The ends of a load trolley need walls that keep cartons in and let people see them. Sixty a year.

Datum: trolley's centre line and the underside of its frame.

- Two posts, 40 mm wide, stand at ±210 mm and are 370 mm tall. A rail, 40 mm high, joins them at the bottom. The outer faces of posts and rail are flush, and all have slots for M8 nuts along their middles.
- Overall width across the posts is 460 mm. Side walls lie on the posts' other faces.
- The floor's top is 45 mm up, and cartons stand to 435 mm.
- In a stop at 0.25 m/s² the 500 kg load may lean on the wall with 125 N.

Indoors, with temperature swings of about 20 °C.

See-through and flat suggests clear acrylic, laser-cut, which also leaves smooth edges. It is 4 mm thick.

The main field is 452 × 315 mm, 4 mm inside the posts' outer edges. Below it an apron, 380 mm wide and 42 mm deep, reaches down over the rail between the posts. Four screws hold the pane to the posts and two hold the apron to the rail, so the lower edge cannot be pushed out.

The 125 N, spread over the 420 mm between screws, bends the main field with 125 × 0.42 / 8 = 6.6 N m. Over 315 × 4² / 6 = 840 mm³ that is 8 MPa, low for acrylic.

Acrylic grows more than aluminium, by about 0.4 mm over 420 mm for 20 °C. The 9 mm holes give M8 screws room for that. All corners have 5 mm radii, since sharp inner corners start cracks.

The model, in build123d:

```python
"""End panel. The origin is the middle of the main field, on the trolley's centre line and 203.5 above the underside of its frame.
y runs up, and z outward from the face that lies on the posts. FRAME_Z, LOW_Z and PANEL_Z are heights above the ground."""

from build123d import *

CLEAR = {3: 3.4, 4: 4.5, 5: 5.5, 6: 6.6, 8: 9}
BAR = 40
FRAME_Z = 136
LOW_Z = FRAME_Z + BAR / 2
TROLLEY_L = 640
TROLLEY_W = 460
PANEL_T, PANEL_Z, PANEL_H, PANEL_INSET, PANEL_SCREW_INSET = 4, 182, 315, 4, 18
PANEL_APRON, APRON_SCREW_INSET = 42, {TROLLEY_L: 105, TROLLEY_W: 75}  # between the posts a panel reaches down over the rail, and is screwed to it
UP = (Align.CENTER, Align.CENTER, Align.MIN)


def rods(points, d, low, high):
    """Upright round bars: holes where they are subtracted, bosses where they are added."""
    with BuildPart() as bars:
        with Locations(*[(x, y, low) for x, y in points]):
            Cylinder(d / 2, high - low, align=UP)
    return bars.part


def panel_screws(span):
    return [(a * (span - BAR) / 2, b * (PANEL_H / 2 - PANEL_SCREW_INSET)) for a in (-1, 1) for b in (-1, 1)]


def apron_screws(span):
    return [(a * (span / 2 - APRON_SCREW_INSET[span]), LOW_Z - PANEL_Z - PANEL_H / 2) for a in (-1, 1)]


span = TROLLEY_W

with BuildPart() as pane:
    with BuildSketch() as blank:
        Rectangle(span - 2 * PANEL_INSET, PANEL_H)
        with Locations((0, -(PANEL_H + PANEL_APRON) / 2)):
            Rectangle(span - 2 * BAR, PANEL_APRON)
        fillet(blank.vertices(), 5)
    extrude(amount=PANEL_T)
    add(rods(panel_screws(span) + apron_screws(span), CLEAR[8], 0, PANEL_T), mode=Mode.SUBTRACT)

result = pane.part
```
